A slope mower's frame has one of these along each side, 600 a year, and its cutter deck swings from pivots in them. Measured from the front end, pivot sleeves of 24.8 mm diameter are welded through at 100 and 480 mm, a strut holds the part from below at 168 mm, a plate for the track motor supports it from 870 mm to its rear end at 1,180 mm, a cross tube lies on its top from 0 to 30 mm, and a 50 mm deep cross member butts against its inner face from 1,025 to 1,055 mm. The heaviest load is the lift actuator's 3 kN, which acts lengthwise on a bracket at 401 mm, 184 mm above the part's centreline; mud and rain reach it everywhere.

The actuator's 3 kN at 184 mm puts a couple of about 550 N m into the span between strut and motor plate. With 233 mm on one side of the bracket and 469 mm on the other, the longer side sees 550 × 469 / 702 = 367 N m.

A 30 × 50 × 2 mm tube stood on edge has a section modulus of about 3,800 mm³ with its rounded corners, so this bending makes 96 MPa. S355 leaves a wide margin for the deck's own weight and for knocks. The 50 mm depth also matches the cross member, so that their walls meet at the weld.

The tube is sawn to 1,180 mm and drilled 25 mm through both side walls for the sleeves. The holes lie at mid-height, where they take only about 5% of the bending stiffness, and the welded sleeves close them. After welding, the frame is powder-coated.

CAD program (CadQuery, mm):

```python
"""Rail."""

import cadquery as cq

RAIL = (30, 50, 2)
RAIL_X = (-590, 590)
LIFT_XS = (-490, -110)
PIVOT_SLEEVE = 25


def box_tube(section, length):
    """A length of rectangular tube along z, from 0."""
    width, height, wall = section
    bore = (
        cq.Workplane("XY")
        .rect(width - 2 * wall, height - 2 * wall)
        .extrude(length)
        .edges("|Z")
        .fillet(wall)
    )
    return (
        cq.Workplane("XY")
        .rect(width, height)
        .extrude(length)
        .edges("|Z")
        .fillet(2 * wall)
        .cut(bore)
    )


RAIL_L = RAIL_X[1] - RAIL_X[0]


def make_rail():
    holes = (
        cq.Workplane("YZ")
        .pushPoints([(0, x - RAIL_X[0]) for x in LIFT_XS])
        .circle(PIVOT_SLEEVE / 2)
        .extrude(RAIL[0], both=True)
    )
    return box_tube(RAIL, RAIL_L).cut(holes)


result = make_rail()
```
